Four sliding adjustments on our walking exoskeleton are locked by a pair of M6 button head screws through the wall of an aluminium tube. The screws pull on a nut plate inside. I want one common part to go under the heads, 80 a year.

The screws are 26 mm apart along the tube, and their middle is 27 mm from the tube's open end. Two of the adjustments are on tubes 25 mm wide with 2.5 mm rounded edges; the other two are at the ends of one beam, on its 50 mm wide face. All walls are 2.5 mm of 6061-T6. Heads are 10.5 mm across, and each screw pulls with about 6 kN.

Therapists slacken and tighten these screws for every new wearer. The part is in plain view, close to clothing, indoors.

On its own, a screw head would press 6,000 / 52 = 115 MPa into the soft tube wall and scuff it at every refit. A steel plate takes the turning heads and spreads the pull: two screws over 784 mm² come to 15 MPa on average.

Mild steel S235, 3 mm thick, is laser-cut in one pass, tumbled and blackened. It needs no threads and no machining.

The narrow tube decides the width. Between its rounded edges 20 mm is flat, so the plate is 19 mm wide and bears fully there as well as on the beam. At 46 mm long it carries 10 mm past each screw and ends 4 mm short of the tube's mouth.

Two 6.6 mm holes give M6 screws easy clearance. Corners of 5 mm radius, with tumbled edges, leave nothing to catch on clothing. The plate is symmetrical, so it can't be fitted the wrong way round.

The part in CadQuery (millimetres):

```python
"""Clamp plate."""

import cadquery as cq

CLEAR = {3: 3.4, 4: 4.5, 5: 5.5, 6: 6.6}
CLAMP_HALF = 13
CLAMP_T = 3


def clamp_spots(middle):
    return [(middle - CLAMP_HALF, 0), (middle + CLAMP_HALF, 0)]


result = (
    cq.Workplane("XY")
    .rect(46, 19)
    .extrude(CLAMP_T)
    .edges("|Z")
    .fillet(5)
    .pushPoints(clamp_spots(0))
    .circle(CLEAR[6] / 2)
    .cutThruAll()
)
```
